- We need 100,000 a year of a hoop that stops a suction cup's soft rubber neck from widening, so that the adapter's head can't pull out of it.
- Heights are from the neck's shoulder, on which the part rests. The shoulder is 18 mm across outside.
- Seat: 14.4 mm diameter, with a 0.3 mm radius at its foot.
- Snap bead on the seat: 14.7 mm diameter over 0.4 mm, centred at 2 mm, flanks at 15° to the axis.
- Above the bead the rubber narrows to 14 mm. Its top is at 4.5 mm, where the adapter's hexagon presses it down; the part must stay clear of the hexagon.
- For a change of cup, the part slides up over that hexagon, 12 mm across flats, by hand at 80 N at most.
- A rigid stem backs the rubber, so it gives little.
- Outward pressure from the rubber: about 2.5 MPa.
- Press oil, 0 to 60 °C.

The hexagon is 13.9 mm over its corners, so a 14.4 mm bore passes it and also fits the seat. I keep the outside flush with the shoulder at 18 mm. The wall behind the snap groove is then 1.65 mm, and 2.5 MPa gives a hoop stress of 2.5 × 7.35/1.65 = 11 MPa. Free-cutting brass carries that easily and doesn't creep.

The height is 3.5 mm, which leaves 1 mm of rubber above for the hexagon to press on. The groove copies the bead, with the same 15° flanks, so it slides off as readily as on. At the bottom the bore opens to 15 mm at the same slope. That starts it over the bead and clears the radius at the seat's foot.

It is turned from tube in two set-ups, then tumbled, since a burr would cut the rubber. Nickel plating keeps the brass from tarnishing against it.

The part in CadQuery (millimetres):

```python
"""Lock ring."""

from math import radians, tan
import cadquery as cq

NECK_D = 18
CHAMFER_ANGLE = 30  # of the ring's outer top edge, from the top face
RING_H = 3.5
RING_BORE = 14.4
RING_FLAT_D = 16
RING_BREAK = 0.3
RING_LEAD_IN = 0.3  # a side, at the slope of the snap's flanks
SNAP_Z = 2  # its middle, above the shoulder
SNAP_H = 0.15  # low, since the stem backs the wall and leaves it little room to give
SNAP_LAND = 0.4
SNAP_ANGLE = 15  # to the axis, on both flanks: fingers push the ring on and pull it off, on dry rubber too
SNAP_R = 0.5
RING_CHAMFER_H = (NECK_D - RING_FLAT_D) / 2 * tan(radians(CHAMFER_ANGLE))
RING_LEAD_L = RING_LEAD_IN / tan(radians(SNAP_ANGLE))


def snap_points(base):
    """The snap's bead or groove over a shoulder at this height, from below to above."""
    r, middle, flank = RING_BORE / 2, base + SNAP_Z, SNAP_H / tan(radians(SNAP_ANGLE))
    low, high = middle - SNAP_LAND / 2, middle + SNAP_LAND / 2
    return [(r, low - flank), (r + SNAP_H, low), (r + SNAP_H, high), (r, high + flank)]


groove = snap_points(0)
lead_in = [(RING_BORE / 2, RING_LEAD_L), (RING_BORE / 2 + RING_LEAD_IN, 0)]
points = [
    *lead_in,
    (NECK_D / 2 - RING_BREAK, 0), (NECK_D / 2, RING_BREAK),
    (NECK_D / 2, RING_H - RING_CHAMFER_H), (RING_FLAT_D / 2, RING_H),
    (RING_BORE / 2 + RING_BREAK, RING_H), (RING_BORE / 2, RING_H - RING_BREAK),
    *reversed(groove),
]
groove_floor = cq.selectors.BoxSelector(
    (RING_BORE / 2 + SNAP_H / 2, groove[0][1], -1), (NECK_D / 2, groove[3][1], 1)
)
section = cq.Sketch().polygon([*points, points[0]]).vertices(groove_floor).fillet(SNAP_R)
ring = cq.Workplane("XZ").placeSketch(section).revolve(360, (0, 0, 0), (0, 1, 0))

result = ring
```
